This gear turns the hollow shaft of a track wheel on a 126 kg robot. Stations run along the shaft from the circlip that retains the gear.

- Shaft: 50.01 mm, with an 8 x 7 x 16 key sunk 4 deep.
- Mate: a hardened idler with 60 teeth of module 2, 20 degrees, 15 wide from station 0.5 to 15.5, at 114 mm centres.
- At 17.5 stands a 6010 bearing. Its inner ring, 59.6 across, turns with the shaft; the housing round it stands still.
- Torque 70 N m steady, 120 N m peak, both ways.
- Grease, clean sealed room.
- It must slide on by hand inside the hull.
- Every gram counts; 40 a year.

Centres of 114 mm with a 60-tooth mate fix 54 teeth. At peak the teeth carry 120 / 0.054 = 2.2 kN; over 15 mm of face that is roughly 180 MPa at the root. The hardened mate asks for equally hard flanks, so the gear is hobbed from 16MnCr5 and case-hardened, and its bore ground afterwards.

The face is 16 wide, which covers the idler's 15. A 58 mm step, 1.5 high, meets only the bearing's inner ring and holds the toothed body off the still housing.

The bore is 50.03, so the gear slides on with 0.02 of play, and the key takes the torque: 4.8 kN at peak, about 200 MPa on its straight flank.

Eight 18 mm holes on a 78 mm circle save about 0.26 kg. They leave 3.5 mm under the tooth roots, and the keyway points between two of them.

CAD program (FreeCAD, mm):

```python
"""Drive gear. Stations in this program are 168.5 higher than the brief's; the solid's own z = 0 lies at the circlip."""

import FreeCAD as App
import Part
from FreeCAD import Vector
from math import acos, cos, degrees, pi, radians, sin, tan


def polar(radius, angle):
    return Vector(radius * cos(radians(angle)), radius * sin(radians(angle)), 0)


SLIP = 0.02
LIGHT_PRESS = 0.01
BIG_KEY = (8, 7, 16, 4.0)
KEY_ROOM = 0.3
HOLLOW_D = 50
MODULE, BACKLASH = 2, 0.1
LARGE_Z = 54
START, RIM_END, END = 168.5, 184.5, 186
LENGTH = END - START
HUB_D = 58
EDGE = 0.5
LIGHTENING = (18, 78, 8)  # holes: diameter, circle, count


def blank():
    """The turned form, with a lead-in chamfer at every edge."""
    tip, hub = MODULE * (LARGE_Z + 2) / 2, HUB_D / 2
    bore = (HOLLOW_D + LIGHT_PRESS + SLIP) / 2
    rim = RIM_END - START
    points = [
        (bore + EDGE, 0), (tip - EDGE, 0), (tip, EDGE),
        (tip, rim - EDGE), (tip - EDGE, rim), (hub, rim),
        (hub, LENGTH - EDGE), (hub - EDGE, LENGTH),
        (bore + EDGE, LENGTH), (bore, LENGTH - EDGE), (bore, EDGE),
    ]
    section = Part.Face(Part.makePolygon([Vector(r, 0, z) for r, z in points + points[:1]]))
    # the seam of the revolution lies in a tooth gap and in the keyway
    section.rotate(Vector(0, 0, 0), Vector(0, 0, 1), 180 / LARGE_Z)
    return section.revolve(Vector(0, 0, 0), Vector(0, 0, 1), 360)


def keyway_top(key, shaft_d):
    return shaft_d / 2 - key[3] + key[1] + KEY_ROOM


def keyway(key, shaft_d):
    return Part.makeBox(keyway_top(key, shaft_d), key[0], LENGTH, Vector(0, -key[0] / 2, 0))


def gap_flank(module, teeth, backlash, count=5):
    """(radius, half angle of the gap) up a 20 degree involute flank, from the root to just past the tip."""
    pitch_r = module * teeth / 2
    base, root, past = pitch_r * cos(radians(20)), pitch_r - 1.25 * module, pitch_r + 1.1 * module

    def involute(r):
        return tan(acos(base / r)) - acos(base / r)

    def half(r):
        return degrees((pi * module / 2 + backlash) / (2 * pitch_r) + involute(r) - involute(pitch_r))

    radii = [root + (past - root) * k / (count - 1) for k in range(count)]
    return [(r, half(r)) for r in radii]


def tooth_gaps(module, teeth, backlash=BACKLASH):
    """The gaps of a spur gear whose first tooth points along +x."""
    flank = gap_flank(module, teeth, backlash)
    low = [polar(r, -half) for r, half in flank]
    high = [polar(r, half) for r, half in flank]
    low_curve, high_curve = Part.BSplineCurve(), Part.BSplineCurve()
    low_curve.interpolate(low)
    high_curve.interpolate(high)
    outline = Part.Wire([
        low_curve.toShape(),
        Part.Arc(low[-1], Vector(flank[-1][0] + module / 2, 0, 0), high[-1]).toShape(),
        high_curve.toShape(),
        Part.Arc(high[0], Vector(flank[0][0], 0, 0), low[0]).toShape(),
    ])
    gap = Part.Face(outline).extrude(Vector(0, 0, LENGTH))
    return [gap.rotated(Vector(0, 0, 0), Vector(0, 0, 1), (k + 0.5) * 360 / teeth) for k in range(teeth)]


def lightening():
    d, circle, count = LIGHTENING
    return [Part.makeCylinder(d / 2, LENGTH, polar(circle / 2, (k + 0.5) * 360 / count)) for k in range(count)]


gear = blank().cut(tooth_gaps(MODULE, LARGE_Z) + [keyway(BIG_KEY, HOLLOW_D)] + lightening())

result = gear
Part.show(result)
```
